A horizontal robot arm carries a vertical axis at its tip, on a bracket. This part is the bracket's base: it lies on the arm's flat top, 136 mm wide, and ties the arm to an upright plate at the tip and to two stiffening ribs above.

Positions are from the tip end, x from the centre line:
- Arm: 6.6 mm holes, screwed from inside the arm, at x ±53, 56.5, 156.5 and 356.5 mm back. A 6 mm dowel hole at 346.5 and a dowel slot at 46.5, on the centre line.
- Ribs: M6 threads in their undersides at x ±43, 30, 130, 230 and 330 back.
- Tip plate: 6.6 mm holes at x ±22, a 5 mm dowel hole at x -45 and a dowel slot at x 45, all 8 mm above the arm.
- Load: up to 3,000 N up or down, 52 mm beyond the tip end.
- Mass counts. 200 a year.

The base must spread the tip's load along the arm, so it is long: 400 x 140 x 16 mm, milled from 6061-T6 and anodised.

Taking the far end as the pivot, 3,000 N upward loads the front pair of arm screws with 3,000 x 452 x 343.5 / 179,000 = 2,600 N, or 1,300 N for each M6. Threads 12 mm deep carry that, and in 16 mm of plate they stay blind.

The rib screws come from below, where the arm later covers them. Their heads are sunk 6.5 mm so that the plate lies flat.

The tip end takes two M6 threads and two pressed 5 mm dowels at half thickness, which leaves 5 mm of metal above and below each thread. The dowels are 90 mm apart and set the tip plate upright. Two 6 mm dowels, pressed in 300 mm apart, line the bracket up with the arm. The end holes are made in a jig, since the plate lies flat for everything else.

The part in CadQuery (millimetres):

```python
"""Bracket floor. y runs back from the tip; every screw comes from below or from the tip."""

from math import radians, tan
import cadquery as cq

PITCH = {3: 0.5, 4: 0.7, 5: 0.8, 6: 1.0}
TAP_DRILL = {3: 2.5, 4: 3.3, 5: 4.2, 6: 5.0}
CLEARANCE = {3: 3.4, 4: 4.5, 5: 5.5, 6: 6.6}
COUNTERBORE = {4: (8, 4.5), 5: (10, 5.5), 6: (11, 6.5)}  # across, deep
RUN_OUT = 1.6  # pitches of plain hole under a blind thread
DOWEL_D, BODY_DOWEL, DOWEL_L = 5, 6, 16
DOWEL_HOLE = (DOWEL_L / 2 + 0.5, DOWEL_L / 2 + 1.2)  # blind: reamed so deep, drilled so deep
DOWEL_PRESS = 0.02
PLATE_SHY = 0.5  # the end plates stay short of the back, the cover and the tip plate
PLATE_W = 140
FLOOR_T = 16
FLOOR_L = 400
RIB_X = 43
RIB_SCREWS = (30, 130, 230, 330)
FLOOR_TIP_SCREWS = (-22, 22)
BRACKET_THREAD = 12
FLOOR_TIP_DOWELS = (-45, 45)  # they set the vertical axis plumb

LENGTH = 806  # over both end plates
MOUNT_U = 53
BOLT_S = (50, 250, 450, 650, 750)  # plain mounting holes
TAP_S = (60, 260, 460, 660, 760)  # tapped ones, each pair with a dowel hole between
BRACKET_BOLT_S, BRACKET_DOWEL_S = BOLT_S[2:], TAP_S[2::2]
TIP_S = LENGTH + PLATE_SHY


def pairs(u, stations):
    """Places to both sides of the centre line, at each station."""
    return [(side * u, s) for s in stations for side in (-1, 1)]


def drill_depth(d, thread):
    return thread + RUN_OUT * PITCH[d]


def press_hole(d, depth):
    """A blind hole that is drilled and reamed in a jig, down to the drill's point."""
    point = d / 2 / tan(radians(59))
    return (
        cq.Workplane("XY")
        .polyline([(0, 0), (d / 2, 0), (d / 2, depth), (0, depth + point)])
        .close()
        .revolve(360, (0, 0), (0, 1))
    )


RIB_HOLES = pairs(RIB_X, RIB_SCREWS)
FLOOR_BOLTS = pairs(MOUNT_U, [TIP_S - s for s in BRACKET_BOLT_S])
FLOOR_DOWELS = [(0, TIP_S - s) for s in BRACKET_DOWEL_S]
TIP_BOLTS = [(x, FLOOR_T / 2) for x in FLOOR_TIP_SCREWS]

# Plate, with the holes from below
floor = (
    cq.Workplane("XY")
    .box(PLATE_W, FLOOR_L, FLOOR_T, centered=(True, False, False))
    .pushPoints(RIB_HOLES).circle(COUNTERBORE[6][0] / 2).cutBlind(COUNTERBORE[6][1])
    .pushPoints(RIB_HOLES).circle(CLEARANCE[6] / 2).cutBlind(FLOOR_T)
    .pushPoints(FLOOR_BOLTS).circle(6 / 2).cutBlind(BRACKET_THREAD)
    .pushPoints(FLOOR_BOLTS).circle(TAP_DRILL[6] / 2).cutBlind(drill_depth(6, BRACKET_THREAD))
    .pushPoints(FLOOR_DOWELS).circle((BODY_DOWEL - DOWEL_PRESS) / 2).cutBlind(DOWEL_HOLE[0])
    .pushPoints(FLOOR_DOWELS).circle((BODY_DOWEL - 0.2) / 2).cutBlind(DOWEL_HOLE[1])
)

# Holes from the tip
floor = (
    floor.copyWorkplane(cq.Workplane("XZ"))
    .pushPoints(TIP_BOLTS).circle(6 / 2).cutBlind(-BRACKET_THREAD)
    .pushPoints(TIP_BOLTS).circle(TAP_DRILL[6] / 2).cutBlind(-drill_depth(6, BRACKET_THREAD))
)
for x in FLOOR_TIP_DOWELS:
    floor = floor.cut(press_hole(DOWEL_D - DOWEL_PRESS, DOWEL_HOLE[1]).translate((x, 0, FLOOR_T / 2)))

result = floor
```
